This is the bottom of the open cage that holds a quadcopter's slide-in battery. Lengths run from the front ends of the cage sides, widths from the centre line.

- Six posts with M3 threads: at 25, 103 and 182 mm, 46 mm to each side.
- Two side plates, 2 mm thick and 190 mm long, at 41.5 mm to each side, with 8 mm tabs at 13, 44, 126 and 173 mm.
- A 2 mm bulkhead at 3 mm, with 8 mm tabs 26 mm to each side.
- Two bonded rails, 6 mm wide, at 19.5 mm to each side. Their 1 mm deep tabs at 30 and 138 mm are 11.4 mm long at the root.
- A latch block below, held by M2.5 screws at 167 and 177 mm, 13 mm to each side. Its lock screws, with 7 mm clips, rise at 184 mm, 31 mm to each side.
- Load: a 2.3 kg battery at 2 g. Outdoor use, low mass; 150 a year.

Everything here lies in one plane, so a flat sheet does the job. In 2 mm phenolic laminate it weighs about 48 g before its holes; aluminium would weigh 92 g. It is drilled and routed in one clamping.

The battery puts about 22.6 N on each rail, 26.5 mm inside the posts. Even if only a third of the length resists, the stress is 6 x 599 / (63 x 4) = 14 MPa, which is low for this sheet.

The plate is 192 x 89 mm, and round ears of 4.2 mm radius reach out to the posts, so the whole plate needn't be wider. Slots for sides and bulkhead go right through, with 0.2 mm of play in width. The rails' slots stop 1.2 mm deep, which leaves the underside closed and gives the adhesive 0.2 mm under each tab. Holes of 7.6 mm pass the lock screws with their clips.

The model, in CadQuery:

```python
"""Cage floor. x runs aft from a point 74 mm behind the front ends of the cage sides, and z up from the floor's underside."""

import cadquery as cq

PLATE = 2
CLEAR = {2: 2.4, 2.5: 2.9, 3: 3.4, 4: 4.5, 5: 5.5}
CAGE_FRONT = -74
CAGE_REAR = 116
CAGE_Y = 41.5
CAGE_POSTS = [(x, y) for x in (-49, 29, 108) for y in (-46, 46)]
TABS = (-61, -30, 52, 99)
TAB_W = 8
TOP_SLOT = 1.2
BULKHEAD_X = -71
BULKHEAD_TABS = (-26, 26)
FLOOR_RAIL_Y = 19.5
RAIL_W = 6
RAIL_TABS = (-44, 64)
LATCH_HOLES = [(x, y) for x in (93, 103) for y in (-13, 13)]
LOCK_HOLES = [(110, -31), (110, 31)]
CLIP_ROOM = 7.6


def tab_slots():
    """Slots for the tabs of the cage's sides and bulkhead."""
    length, width = TAB_W + PLATE + 0.4, PLATE + 0.2
    return (
        cq.Workplane("XY")
        .pushPoints([(x, s * CAGE_Y) for x in TABS for s in (-1, 1)])
        .slot2D(length, width)
        .pushPoints([(BULKHEAD_X, y) for y in BULKHEAD_TABS])
        .slot2D(length, width, 90)
        .extrude(PLATE)
    )


def rail_slots(y, z):
    """Blind slots for the tabs of a pair of rails."""
    return (
        cq.Workplane("XY", origin=(0, 0, z))
        .pushPoints([(x, s * y) for x in RAIL_TABS for s in (-1, 1)])
        .rect(TAB_W + 5.6, RAIL_W + 0.2)
        .extrude(TOP_SLOT)
        .edges("|Z")
        .fillet(1)
    )


posts = cq.Workplane("XY").pushPoints(CAGE_POSTS).circle(4.2).extrude(PLATE)

result = (
    cq.Workplane("XY")
    .center((CAGE_FRONT - 2 + CAGE_REAR) / 2, 0)
    .rect(CAGE_REAR - CAGE_FRONT + 2, 2 * CAGE_Y + 6)
    .extrude(PLATE)
    .edges("|Z")
    .fillet(2)
    .union(posts)
    .faces(">Z")
    .workplane(origin=(0, 0, PLATE))
    .pushPoints(CAGE_POSTS)
    .hole(CLEAR[3])
    .pushPoints(LATCH_HOLES)
    .hole(CLEAR[2.5])
    .pushPoints(LOCK_HOLES)
    .hole(CLIP_ROOM)
    .cut(tab_slots())
    .cut(rail_slots(FLOOR_RAIL_Y, PLATE - TOP_SLOT))
)
```
